- Seal the joint between a servo motor's aluminium rear housing and the plastic cover over its encoder, to IP65.
- Both faces are flat and 80 square, with a 13.7 square relief at each corner for the mounting bolts.
- The cover's wall is 2.2 thick along that outline. Its screw bosses are Ø9.4. On one side a slot 7 wide for the encoder's lead cuts through the wall; a rubber grommet, glued in, fills it flush with the rim.
- Inside, the housing's face ends at a round trough, Ø68. Eight blind core holes Ø4 open in the face, on Ø76, first at 22.5°.
- Four pegs Ø5 on Ø80, first at 31°, pass through the joint and hold the faces 0.8 apart. M3 screws run through the pegs.
- Oil mist, coolant splash, about 85 °C at the frame.
- The cover is opened for service.
- 30,000 a year.

The faces stop at 0.8 mm whatever the screws do, so thickness alone sets the squeeze. A 1.0 mm sheet is pressed by 0.2, or 20%. Ordinary rubber sheet can be 0.2 too thin, which would leave no squeeze at all, so the sheet must be ordered to 1.0 ±0.1: it is then pressed by 0.1 to 0.3, or 11 to 27%. Over the lead's slot the rubber grommet yields too, so the gasket is squeezed less there: in the IP65 water test, look for leaks at that spot first. NBR stands the oil, and a flat outline can be die-cut from sheet.

The outside follows the two parts, corner reliefs included. I could have followed the cover's 2.2 mm wall inside as well, but so thin a strip would twist when handled. The inner edge is a plain Ø68 circle instead, level with the housing's trough. That leaves a band at least 5.5 mm wide. It covers the housing's core holes, which stop 0.7 mm short of the strip that the cover's wall presses.

Holes of Ø5.1 slip over the Ø5 pegs, which locate the gasket without glue. About 3 mm of rubber stays round each hole. The pattern repeats every 90°, so the gasket fits in four positions.

The part in CadQuery (millimetres):

```python
"""Cover gasket."""

import math
import cadquery as cq

FLANGE = 80
MOUNT_PCD = 90
RELIEF_R = 5.5  # room for the heads of the mounting bolts
BODY_EDGE_R = 1.5
CAVITY_D = 68
LID_PCD = 80
LID_ANGLE = 31
LID_PEG_D = 5
GASKET_T = 1
TOP = FLANGE / 2
SIDE = MOUNT_PCD / 2 / math.sqrt(2) - RELIEF_R


def body(height):
    """The body's section: a square with a relief at each corner."""
    reach = SIDE + 1
    return (
        cq.Workplane("XY")
        .rect(FLANGE, FLANGE)
        .extrude(height)
        .rarray(FLANGE, FLANGE, 2, 2)
        .rect(2 * (TOP - SIDE), 2 * (TOP - SIDE))
        .cutBlind(height)
        .edges("|Z")
        .edges(cq.selectors.BoxSelector((-reach, -reach, -1), (reach, reach, height + 1)))
        .fillet(RELIEF_R)
        .edges("|Z and (<X or >X or <Y or >Y)")
        .fillet(BODY_EDGE_R)
    )


result = (
    body(GASKET_T)
    .pushPoints([(0, 0)])
    .circle(CAVITY_D / 2)
    .cutBlind(GASKET_T)
    .polarArray(LID_PCD / 2, LID_ANGLE, 360, 4)
    .circle((LID_PEG_D + 0.1) / 2)
    .cutBlind(GASKET_T)
)
```
